This body carries the mechanism of one heated lid on a bench PCR cycler. 7,500 are needed a year.
- Coordinates (y rearward, z up, mm) start at the block's middle and the lid's underside.
- Hinge axis (120, 10): a 33 mm post stands between two lugs, 18.1 mm from the middle. Screws with 10 mm heads enter from the sides. Disc springs, squeezed by only 0.6 mm, press one lug; this needs 6.2 mm of lug.
- Handle cams turn at (0, 27) in 28 mm bushes, flanges 38 mm from the middle.
- The handle, pushed with 25 N at 111 mm radius, stops on 5 mm pins at (-77, 45) and (25, 8.3). M8 ball plungers at (-22.5, 38.5) hold it raised.
- A 66 x 84 mm yoke rises to z 32.4 on 6 mm pins at y ±22.
- Stay within 39 mm of the middle; behind y 31 and above z 47, 51.
- Inside, a plate runs at 105 C.
- A 2.66 mm floor plate closes the underside, on M3 screws at x 0, y -59 and at x ±26, y 62. A wire clip hangs at z 45 on an M4 screw at x 9.5, y 78.

A deep shell with lugs and bosses inside suits die casting at this number, and A380 fills thin walls. The side walls grow from 2.2 mm at the open edge to 4 mm near the top, because the inside has 1.3 degrees of draft and the outside 0.8. The outside is widest at z 47.5, where the die parts, level with the underside of two side wings. Only the front differs: it leans back 13 degrees and stands out furthest at the open edge, so the upper die half shapes it, and the parting line steps down the front corners to z 0.

Only working faces and holes are machined. The lugs are cast thicker and milled to 6.2 mm: an error of 0.1 mm would change the springs' 0.6 mm of squeeze by a sixth. Holes of 11 mm in the side walls let the hinge screws' heads in. The yoke's pins sit 11 mm deep in bosses under the 3 mm roof.

Pushing the raised handle loads each stop pin with 25 x 111 / 25.5 / 2 = 54 N. The wall is only 2.5 mm thick there, so a rib behind it gives the pin about 4.2 mm of hold. A rear notch 20 mm high clears the hinge post.

The part in build123d (millimetres):

```python
"""Lid body."""

from math import radians, tan
from build123d import *

LID_HALF = 38.7
LID_H = 58
LID_FRONT = -99
LID_LEAN = 13
LID_REAR = 133
LID_CORNER = 5
SEAT_X = 38
FLOOR_T = 2.66
HANDLE_OPEN = 72
HINGE = (120, 10)
POST_HALF = 16.5
LUG = (18.1, 24.3)
LUG_CUT, HINGE_HOLES, NOTCH_Z = (8, 100, (140, 130.2)), (6.1, 11), 20
PRESS, STOP_PIN, RIB_X = 0.03, 5, 34  # dowels sit in holes reamed so much under size
ROOF_Z, GUIDE_Z = LID_H - 3, (42, 53)
PIVOT_Z = 27
RAIL_Z = 47.5
HANDLE_HALF = 50.5
WING = (32, 91)
STOP_PINS = [(-77, RAIL_Z - STOP_PIN / 2), tuple(Vector(0, 25.5, RAIL_Z - STOP_PIN / 2 - PIVOT_Z).rotate(Axis.X, -HANDLE_OPEN) + (0, 0, PIVOT_Z))[1:]]  # under the handle's rail, with the handle shut and raised
CAM_R = 27
RIM_R = 23.5
JOURNAL = 25
BUSH_D = JOURNAL + 3
SEAT_D = 36
BUSH_LEAD = 0.7  # the chamfer of a bush's bore in the lid, and the radius under its flange
FLOOR_SCREWS, CLIP_AT, CLIP_Z = [(0, -59), (-26, 62), (26, 62)], (9.5, 78), 45
GUIDES = [(0, -22), (0, 22)]
BALL_PLUNGER_D = 8
PLUNGER_AT = tuple(Vector(0, -(CAM_R + RIM_R) / 2, 0).rotate(Axis.X, 45 - HANDLE_OPEN) + (0, 0, PIVOT_Z))[1:]
CUT = Mode.SUBTRACT


def slope(degrees):
    return tan(radians(degrees))


def outline(half, y0, y1, r0, r1, bow0=0, bow1=0, inset=0):
    """A round-cornered outline from y0 to y1, whose ends may bow outward."""
    half, y0, y1 = half - inset, y0 + inset, y1 - inset
    with BuildSketch() as shape:
        with BuildLine():
            for y, bow in ((y0, bow0), (y1, -bow1)):
                ThreePointArc((-half, y + bow), (0, y), (half, y + bow)) if bow else Line((-half, y), (half, y))
            for x in (-half, half):
                Line((x, y0 + bow0), (x, y1 - bow1))
        make_face()
        fillet(shape.vertices().group_by(Axis.Y)[0], r0 - inset)
        fillet(shape.vertices().group_by(Axis.Y)[-1], r1 - inset)
    return shape.face()


def oblong(size, r, inset=0):
    return outline(size[0] / 2, -size[1] / 2, size[1] / 2, r, r, inset=inset)


def lofted(*levels):
    """A solid through (z, outline) levels, straight from one to the next."""
    return Solid.make_loft([face.outer_wire().moved(Pos(0, 0, z)) for z, face in levels], ruled=True)


def pegs(places, z0, z1, d, draft=0):
    """Bosses or holes of diameter d at z0, which widen by their draft toward z1."""
    h, way = abs(z1 - z0), (0, 0, z1 - z0)
    return [Solid.make_cone(d / 2, d / 2 + h * slope(draft), h, Plane((x, y, z0), z_dir=way)) if draft else Solid.make_cylinder(d / 2, h, Plane((x, y, z0), z_dir=way)) for x, y in places]


def cross_pegs(places, x0, x1, d):
    """Holes along x at (y, z) places, on both sides."""
    return [Solid.make_cylinder(d / 2, x1 - x0, Plane((s * x0, y, z), z_dir=(s, 0, 0))) for y, z in places for s in (-1, 1)]


def on_both_sides(solid):
    return [solid, solid.mirror(Plane.YZ)]


def lid_level(z, inset=0):
    """The lid's outside at height z; it is widest at the parting line, level with the wings' lower edge."""
    draft = abs(z - RAIL_Z) * slope(0.8)
    return z, outline(LID_HALF - draft, LID_FRONT + z * slope(LID_LEAN), LID_REAR + 0.7 - draft, LID_CORNER, LID_CORNER, inset=inset)


def lid_room(z, inset=0):
    wall = 2.2 + z * slope(1.3)
    return z, outline(SEAT_X - wall, LID_FRONT + z * slope(LID_LEAN) + 2.8, LID_REAR - wall, 3, 3, inset=inset)


machined = True

with BuildPart() as lid:
    add(lofted(lid_level(0), lid_level(RAIL_Z), lid_level(LID_H)))
    add(lofted(*[(z, outline(HANDLE_HALF, *WING, 3.5, 6, inset=(z - RAIL_Z) * slope(1.5))) for z in (RAIL_Z, LID_H)]))  # wings, in line with the handle
    fillet(lid.edges().group_by(Axis.Z)[-1], 1)
    room = lofted(lid_room(0), lid_room(ROOF_Z))
    add(room.fillet(1, room.edges().group_by(Axis.Z)[-1]), mode=CUT)
    for s in (-1, 1):
        add(lofted((RAIL_Z, oblong((7, 52), 2)), (ROOF_Z, oblong((6.2, 51.2), 2))).moved(Pos(s * 43.7, sum(WING) / 2, 0)), mode=CUT)
        add(lofted((FLOOR_T + 0.5, oblong((6.9, 22), 1)), (ROOF_Z, oblong((8, 23), 1))).moved(Pos(s * sum(LUG) / 2, HINGE[0] + 1, 0)))  # hinge lugs
        add(lofted((FLOOR_T + 0.5, oblong((3, 12), 0.6)), (ROOF_Z, oblong((4, 13), 0.6))).moved(Pos(s * (RIB_X + 1.5), STOP_PINS[1][0], 0)))  # ribs behind the stop pins
        add(lofted((PLUNGER_AT[1] - 5.7, oblong((7, 14), 1.5)), (ROOF_Z, oblong((8.2, 15.2), 1.5))).moved(Pos(s * (RIB_X - 0.5), PLUNGER_AT[0], 0)))  # bosses of the ball plungers
    add(pegs(FLOOR_SCREWS, FLOOR_T, ROOF_Z, 6, 0.55) + pegs(GUIDES, GUIDE_Z[0], ROOF_Z, 11, 1.5) + pegs([CLIP_AT], CLIP_Z, ROOF_Z, 8, 1.5))
    add(pegs(GUIDES, GUIDE_Z[1], GUIDE_Z[0], 4.4, 2) + pegs([CLIP_AT], CLIP_Z + 7, CLIP_Z, 2.5, 2), mode=CUT)  # cored leads
    add(lofted((0, oblong((2 * POST_HALF + 2, 12), 0.5)), (NOTCH_Z, oblong((2 * POST_HALF + 1, 12), 0.5))).moved(Pos(0, LID_REAR, 0)), mode=CUT)  # room for the post
    if machined:
        width, y0, ends = LUG_CUT
        with BuildSketch():
            for x, y1 in zip((LUG[0] - width / 2, LUG[1] + width / 2), ends):
                with Locations((-x, (y0 + y1) / 2), (x, (y0 + y1) / 2)):
                    SlotOverall(y1 - y0, width, rotation=90)
        extrude(amount=NOTCH_Z, mode=CUT)
        add(cross_pegs([(0, PIVOT_Z)], 30, 40, BUSH_D) + cross_pegs([(0, PIVOT_Z)], SEAT_X, 40, SEAT_D) + cross_pegs(STOP_PINS, 30, 39, STOP_PIN - PRESS), mode=CUT)
        add(on_both_sides(Solid.make_cone(BUSH_D / 2, BUSH_D / 2 + BUSH_LEAD, BUSH_LEAD, Plane((SEAT_X - BUSH_LEAD, 0, PIVOT_Z), z_dir=(1, 0, 0)))), mode=CUT)
        add(cross_pegs([HINGE], 15, 30, HINGE_HOLES[0]) + cross_pegs([HINGE], 30, 40, HINGE_HOLES[1]) + cross_pegs([PLUNGER_AT], 25, 40, BALL_PLUNGER_D), mode=CUT)
        add(pegs(FLOOR_SCREWS, 0, 12, 3) + pegs(GUIDES, *GUIDE_Z, 6 - PRESS) + pegs([CLIP_AT], 40, CLIP_Z + 7.5, 4), mode=CUT)

result = lid.part
```
